A connector box is screwed onto the flat top of a motor's rear casting, and the joint must keep out dust at up to about 100 °C. It is 68 mm wide and 35.6 mm long; distances run from the front edge and from the centre line. The gap is fixed at 0.8 mm by three round feet under the box, 7 mm across, each with a screw through it: one at 5.9 on the centre line, two at 31.5, 29.3 mm to each side. The front screw is sealed under its head, the rear two are not. Cables pass through an opening 39 mm wide, from 8.5 to 29.5. Beside it the casting's top has two blind pockets, from 4 to 22.5, that reach out to 31.2 mm from the centre line; the hollow of the box reaches as far near its front. One is used per motor, 10,000 a year.

The feet already set the gap, so the seal only has to be a little thicker than 0.8 mm. Sheet of 1 mm gives a squeeze of a fifth, and nitrile stands 100 °C.

The route round the screws is the real choice. The rear screws have no seal of their own, so the band steps inside them and leaves their holes outdoors. The front screw is sealed at its head, so the band may pass in front of it. That keeps the band near the edge and clear of the cable opening.

The band is 3 mm wide. Along the sides up to 0.6 mm of that lies over the pockets and the hollow, which leaves 2.4 mm to seal. Round each foot it keeps 0.7 mm of clearance, to keep rubber from under the metal stops: a steel-rule die holds an edge in rubber to about 0.25 mm, and the squeeze can widen the band to 3 / 0.8 = 3.75 mm, nearly 0.4 mm more on each side. Together that is just over 0.6 mm, so a clearance of 0.1 mm would let up to 0.5 mm of rubber under a stop. The bite at the front foot leaves 1.7 mm of the band. Box and casting are both chamfered 0.3 mm along the front edge, so 1.4 mm of that seals, still enough against dust.

The outline stays 0.4 mm inside the box at the sides. A steel-rule die cuts it, which is cheap enough for 10,000 a year.

CAD program (build123d, mm):

```python
"""Box gasket. A band that runs inside the box's two rear feet and outside its front one."""

from build123d import *

STOCK = 0.4
PLATFORM_W = 68
GASKET_T = 1
GASKET_W = 3
FOOT_L = 35.6
FOOT_SCREW = (31.5, 29.3)
STOP_D, STOP_PLAY, FRONT_STOP = 7, 1.4, 5.9  # feet on which the box's screws clamp metal to metal; the play, on the diameter, is for the die's error and the squeezed rubber
STOPS = [(FRONT_STOP, 0), *[(FOOT_SCREW[0], side * FOOT_SCREW[1]) for side in (-1, 1)]]


def corners(sketch):
    """The vertices at which an outline has a kink."""
    def ways(v):
        return [e % end for e in sketch.edges() for end in (0, 1) if (e @ end - Vector(v)).length < 1e-5]
    return [v for v in sketch.vertices() if len(t := ways(v)) == 2 and abs(t[0].dot(t[1])) < 0.99]


notch = STOP_D + STOP_PLAY
with BuildPart() as gasket:
    with BuildSketch() as band:
        Rectangle(FOOT_L, PLATFORM_W - 2 * STOCK, align=(Align.MIN, Align.CENTER))
        with Locations(*[(FOOT_SCREW[0] + notch / 2, side * (FOOT_SCREW[1] + notch / 2)) for side in (-1, 1)]):
            RectangleRounded(2 * notch, 2 * notch, notch / 2, mode=Mode.SUBTRACT)
        offset(amount=-GASKET_W, mode=Mode.SUBTRACT)
        with Locations(STOPS[0]):
            Circle(notch / 2, mode=Mode.SUBTRACT)
        fillet(corners(band.sketch), 0.5)
    extrude(amount=GASKET_T)

result = gasket.part
```
